A tension spring holds a motorcycle's side stand in both end positions. This piece gives its hook a hold on the leg. Positions are from the hinge barrel's middle.

- Hook: 3.5 mm wire, 7.5 mm inside its bend. Its hold lies 94.5 mm out along the leg, 30 mm down the pivot axis and 14 mm behind the leg's middle plane.
- Leg, 102 mm out: 15.9 mm between an upper and a lower flat, the lower one 11.9 mm down. Its rear is an arc of 11.6 mm radius with 3.5 mm edges, and it tapers slightly.
- The piece is welded to the leg.
- Pull: up to 410 N, mostly toward the pivot and about a third downward.
- Parked, the ground is 18 mm below the hold; keep 10 mm clear.
- Road salt. 30,000 a year.

A hold that stands off the leg tries to peel away, so I wrap the strip round the leg instead of butting it on. A lug lies on the upper flat and a saddle follows the rear arc with 0.3 mm of room for the taper. Both edges offer long welds.

The piece is 3.5 mm S355 strip, pierced and blanked, then formed to the leg's shape in one press stroke, with 3.5 mm inside bends. The blank is 12 mm wide round the leg but 19.75 mm over the leaning tip, so the strip must be wider than that. The 5.5 mm eye takes the 3.5 mm wire. Its rim is one thickness wide, 3.5 mm, which suits punching, fits inside the hook's bend and leaves 11.6 mm to the ground.

The tip leans 7.5 mm toward the pivot, into the pull. That cuts the lever at the tip's root by about 2 mm, to 11.5 mm: 4.7 N m, or 56 MPa. With twist in the saddle I estimate 185 MPa at worst, to be tested.

The part in FreeCAD (millimetres):

```python
"""Spring tab.

The origin is the middle of the tip's root, on its rear face. From the barrel's middle that is 102 mm out
along the leg, 15.7 mm down the pivot axis and 12.1 mm behind the leg's middle plane.
X runs along the tip, down the pivot axis but leaning 15 degrees rearward; Y runs out along the leg; Z faces forward.
"""

from math import acos, asin, atan2, cos, degrees, hypot, radians, sin
import FreeCAD as App
import Part
from FreeCAD import Vector

LEG_MIDDLE = 95
LEG_END = 155
LEG_EDGE_R = 3.5
LEG_WAIST = (16.5, 23, LEG_EDGE_R)
LEG_KNEE = (11.5, 24, LEG_EDGE_R)
TAB_T, TAB_W, TAB_R, TAB_Y = 3.5, 12, LEG_EDGE_R, 102
TAB_LUG, TAB_DROOP = 5, 15
TAB_WRAP, TAB_GAP = 35, 0.3  # degrees that the saddle runs on past the middle of the back, and its room for the taper
TAB_REACH, TAB_SWEEP, TAB_HOLE_D = 14.5, 7.5, 5.5
TAB_TIP_R = TAB_HOLE_D / 2 + TAB_T  # a punched eye needs a rim of one thickness


def leg_size(y):
    """The shank's section at y, between its waist and its knee."""
    share = (y - LEG_MIDDLE) / (LEG_END - LEG_MIDDLE)
    return [a + (b - a) * share for a, b in zip(LEG_WAIST, LEG_KNEE)]


TAB_FLANK, TAB_SADDLE_R = leg_size(TAB_Y)[0] / 2, leg_size(TAB_Y)[1] / 2 + TAB_GAP
TAB_CORNER = degrees(asin((TAB_FLANK - TAB_R) / (TAB_SADDLE_R - TAB_R)))  # where the lug's bend runs into the saddle


def polar(centre, radius, angle):
    """The point at a radius and an angle in degrees from a centre."""
    return centre + Vector(radius * cos(radians(angle)), radius * sin(radians(angle)), 0)


def tab_strip():
    """The tab's strip, from the start of the tip round the leg to the end of the lug."""
    crest_end = 90 + TAB_DROOP + TAB_WRAP
    saddle_start = crest_end + 180
    saddle_end = saddle_start - TAB_WRAP - TAB_CORNER
    lug = saddle_end + TAB_CORNER - 90

    # centres of the three bends
    crest = Vector(0, -TAB_R, 0)
    saddle = polar(crest, TAB_R + TAB_T + TAB_SADDLE_R, crest_end)
    corner = polar(saddle, TAB_SADDLE_R - TAB_R, saddle_end)

    crest_mid = (90 + crest_end) / 2
    saddle_mid = (saddle_start + saddle_end) / 2
    corner_mid = (saddle_end + lug) / 2
    inner, outer = TAB_R, TAB_R + TAB_T
    lug_inner, lug_outer = polar(corner, inner, lug), polar(corner, outer, lug)
    lug_inner_end, lug_outer_end = polar(lug_inner, TAB_LUG, lug - 90), polar(lug_outer, TAB_LUG, lug - 90)

    root_rear, root_front = Vector(0, 0, 0), Vector(0, TAB_T, 0)
    crest_inner, crest_outer = polar(crest, inner, crest_end), polar(crest, outer, crest_end)
    corner_inner, corner_outer = polar(corner, inner, saddle_end), polar(corner, outer, saddle_end)

    profile = Part.Wire([
        Part.Arc(root_front, polar(crest, outer, crest_mid), crest_outer).toShape(),
        Part.Arc(crest_outer, polar(saddle, TAB_SADDLE_R, saddle_mid), corner_inner).toShape(),
        Part.Arc(corner_inner, polar(corner, inner, corner_mid), lug_inner).toShape(),
        Part.LineSegment(lug_inner, lug_inner_end).toShape(),
        Part.LineSegment(lug_inner_end, lug_outer_end).toShape(),
        Part.LineSegment(lug_outer_end, lug_outer).toShape(),
        Part.Arc(lug_outer, polar(corner, outer, corner_mid), corner_outer).toShape(),
        Part.Arc(corner_outer, polar(saddle, TAB_SADDLE_R + TAB_T, saddle_mid), crest_inner).toShape(),
        Part.Arc(crest_inner, polar(crest, inner, crest_mid), root_rear).toShape(),
        Part.LineSegment(root_rear, root_front).toShape(),
    ])
    face = Part.Face(profile).rotated(Vector(0, 0, 0), Vector(1, 0, 0), 90)
    return face.translated(Vector(0, -TAB_W / 2, 0)).extrude(Vector(0, TAB_W, 0))


def tab_tip():
    """The flat tip, its sides tangent to the rim of the eye."""
    eye = Vector(TAB_REACH, -TAB_SWEEP, 0)
    low_y, high_y = -TAB_W / 2 - eye.y, TAB_W / 2 - eye.y
    low = degrees(atan2(low_y, -TAB_REACH) + acos(TAB_TIP_R / hypot(TAB_REACH, low_y))) - 360
    high = degrees(atan2(high_y, -TAB_REACH) - acos(TAB_TIP_R / hypot(TAB_REACH, high_y)))
    root_low, root_high = Vector(0, -TAB_W / 2, 0), Vector(0, TAB_W / 2, 0)
    rim_low, rim_high = polar(eye, TAB_TIP_R, low), polar(eye, TAB_TIP_R, high)

    outline = Part.Wire([
        Part.LineSegment(root_low, rim_low).toShape(),
        Part.Arc(rim_low, polar(eye, TAB_TIP_R, (low + high) / 2), rim_high).toShape(),
        Part.LineSegment(rim_high, root_high).toShape(),
        Part.LineSegment(root_high, root_low).toShape(),
    ])
    tip = Part.Face(outline).extrude(Vector(0, 0, TAB_T))
    return tip.cut(Part.makeCylinder(TAB_HOLE_D / 2, TAB_T, eye))


result = tab_strip().fuse(tab_tip()).removeSplitter()
Part.show(result)
```
